- Carries the brush gear of a 12 V motor, up to 25 A, close to hot copper. 200,000 a year.
- Datum: shaft axis; height from the end shield's front face; angles from the terminals.
- End shield: 2 mm steel, holes of 3.1 at radius 26, -30°, 30° and 180°. Windows at ±90°, 12.8 wide, from radius 15.8 to 25.2, for the guides' staked tongues.
- Can: bore radius 32; notch at 0°, 19.4 wide, up to height 11.8.
- A 22 mm bearing passes through the middle; the commutator, 23 mm across, turns there from height 0.5 up.
- Brush guides along ±90°: each has two tongues, 5 x 0.8, at radius 20.5, 4.5 either side, to be staked with 2 mm of grip.
- Brush springs: coils of 7.2 bore, 5 high, 21.5 out along each guide and 14.5 counter-clockwise of it. Load 3.8 N.
- Chokes: 11 x 13, standing at radius 22, ±25°.
- Terminals: shanks 5 x 0.8, radial, through radius 33 to 37. One lies flat at y -3.6, height 5.9; one is upright at y 5.1, height 6.

Live parts on a steel end shield need an insulator that stays stiff when hot, so I mould the plate in glass-filled PA6. It is a 2 mm ring, 63.4 mm across, with a 25 mm hole for the bearing to pass and the commutator to turn with 1 mm of air around it.

Three 3 mm pegs go through the end shield and are heat-staked to 5 mm heads, which saves screws near live metal. The guides' tongues have slots with 0.1 mm of play. Their staked heads, 6.4 mm wide, are live; they stand in the end shield's windows, 1.5 mm clear of the steel. Two posts of 6.4 mm carry the spring coils; they are cored from behind, leaving a wall of about 1.5 mm. Low rings, 3 mm high, hold the chokes.

At the edge a block, 19 mm wide and 4 mm thick, rises through the can's notch. The terminals cross it in two slots at right angles. Those slots run radially, so they need the mould's only slide.

The model, in FreeCAD:

```python
"""Brush plate. Three pegs are heat-staked behind the end shield; two posts carry the springs.

z = 0 lies 21.5 mm behind the end shield's front face; +x points to the terminals.
"""

import math

import FreeCAD as App
import Part
from FreeCAD import Vector

DRAFT = 1
FINE_DRAFT = 0.5
WALL = 2
SEAT_Z = 17.5
SEAT_T = 2
SPACER_L = 6
SHIELD_T = 2
BORE_R = 32
SHIELD_Z = SEAT_Z + (SPACER_L - SEAT_T) / 2
MOUTH_Z = SHIELD_Z + SHIELD_T
PLATE_TOP, PLATE_HOLE_R = MOUTH_Z + WALL, 12.5
PEG_R, PEG_AT, PEG_D, PEG_HEAD = 26, (-30, 30, 180), 3, (5, 1.5)
BLOCK_X, BLOCK_W, BLOCK_TOP = (33, 37), 19, 33
BRUSH_W = 8
BRUSH_PLAY = 0.1
GUIDE_T = 0.8
GUIDE_X = (13, 28)
GUIDE_Y = BRUSH_W / 2 + BRUSH_PLAY
TONGUE_X = sum(GUIDE_X) / 2
TONGUE_W = 5
SLOT_PLAY = 0.1
POST, POST_D, POST_H = (21.5, 14.5), 6.4, 6.5
CHOKE_R = 22
CHOKE_AT = 25
CHOKE_D = 11
TAB_T = 0.8
SHANK_W = 5
FEMALE_T = 0.4
EAR_BITE = 0.15
PLUG_Z = 27.5

# Floors of the two contacts that take the terminals, one flat (STEM) and one upright (BAR);
# TAB_MID is the way from a contact's floor to the middle of its terminal's thickness.
STEM_Y, STEM_Z, BAR_Y = -3.6, PLUG_Z - 0.8, 5.8
TAB_MID = FEMALE_T - EAR_BITE / 2 + TAB_T / 2

PEGS = [(PEG_R * math.cos(math.radians(a)), PEG_R * math.sin(math.radians(a))) for a in PEG_AT]
POSTS = [(POST[1], -POST[0]), (-POST[1], POST[0])]

block_l = BLOCK_X[1] - BLOCK_X[0]
block_mid = sum(BLOCK_X) / 2


def centred_box(length, width, height, centre):
    return Part.makeBox(length, width, height, centre - Vector(length, width, height) / 2)


def drafted_pin(radius, height, draft, base):
    top_r = radius - height * math.tan(math.radians(draft))
    return Part.makeCone(radius, top_r, height, base)


# Plate, with the foot of the terminal block
plate = Part.makeCylinder(BORE_R - 0.3, WALL, Vector(0, 0, MOUTH_Z))
plate = plate.cut(Part.makeCylinder(PLATE_HOLE_R, WALL, Vector(0, 0, MOUTH_Z)))
foot_x = BORE_R - 3
foot = Part.makeBox(BLOCK_X[1] - foot_x, BLOCK_W, WALL, Vector(foot_x, -BLOCK_W / 2, MOUTH_Z))
# The wedge narrows along y, so it is made lying down and then stood up
inset = (BLOCK_TOP - PLATE_TOP) * math.tan(math.radians(FINE_DRAFT))
block = Part.makeWedge(
    BLOCK_X[0], PLATE_TOP, -BLOCK_W / 2,
    -BLOCK_W / 2 + inset, BLOCK_X[0] + inset,
    BLOCK_X[1], BLOCK_TOP, BLOCK_W / 2,
    BLOCK_W / 2 - inset, BLOCK_X[1] - inset,
)
block.rotate(Vector(0, 0, 0), Vector(1, 0, 0), 90)
plate = plate.fuse(foot).fuse(block)

# Pegs, with their staked heads
head_d, head_h = PEG_HEAD
corner = head_h - 0.1
head_z = SHIELD_Z - head_h
arc_start = Vector(head_d / 2, 0, head_z + corner)
arc_mid = Vector(
    head_d / 2 - corner + corner * math.cos(math.radians(45)),
    0,
    head_z + corner - corner * math.sin(math.radians(45)),
)
arc_end = Vector(head_d / 2 - corner, 0, head_z)
outline = Part.makePolygon([
    arc_end,
    Vector(0, 0, head_z),
    Vector(0, 0, MOUTH_Z),
    Vector(PEG_D / 2, 0, MOUTH_Z),
    Vector(PEG_D / 2, 0, SHIELD_Z),
    Vector(head_d / 2, 0, SHIELD_Z),
    arc_start,
])
rounding = Part.Arc(arc_start, arc_mid, arc_end).toShape()
profile = Part.Face(Part.Wire(outline.Edges + [rounding]))
peg = profile.revolve(Vector(0, 0, 0), Vector(0, 0, 1), 360)
for x, y in PEGS:
    plate = plate.fuse(peg.translated(Vector(x, y, 0)))

# Spring posts, hollow from below
posts = [drafted_pin(POST_D / 2, POST_H, FINE_DRAFT, Vector(x, y, PLATE_TOP)) for x, y in POSTS]
hollows = [
    drafted_pin(POST_D / 2 - 1.5, PLATE_TOP + POST_H - 1.5 - MOUTH_Z, DRAFT, Vector(x, y, MOUTH_Z))
    for x, y in POSTS
]
plate = plate.fuse(posts).cut(hollows)

# Choke cups
for a in (-CHOKE_AT, CHOKE_AT):
    at = Vector(CHOKE_R * math.cos(math.radians(a)), CHOKE_R * math.sin(math.radians(a)), PLATE_TOP)
    cup = Part.makeCylinder(CHOKE_D / 2 + 1.4, 3, at)
    plate = plate.fuse(cup.cut(Part.makeCylinder(CHOKE_D / 2 + 0.1, 3, at)))

# Slots for the brush guides' tongues
guide_slots = [
    centred_box(
        GUIDE_T + SLOT_PLAY,
        TONGUE_W + SLOT_PLAY,
        WALL,
        Vector(sx * (GUIDE_Y + GUIDE_T / 2), sy * TONGUE_X, MOUTH_Z + WALL / 2),
    )
    for sx in (-1, 1)
    for sy in (-1, 1)
]

# Slots for the terminals
stem_slot = centred_box(
    block_l, SHANK_W + SLOT_PLAY, TAB_T + SLOT_PLAY, Vector(block_mid, STEM_Y, STEM_Z + TAB_MID)
)
bar_slot = centred_box(
    block_l, TAB_T + SLOT_PLAY, SHANK_W + SLOT_PLAY, Vector(block_mid, BAR_Y - TAB_MID, PLUG_Z)
)

result = plate.cut(guide_slots + [stem_slot, bar_slot]).removeSplitter()
Part.show(result)
```
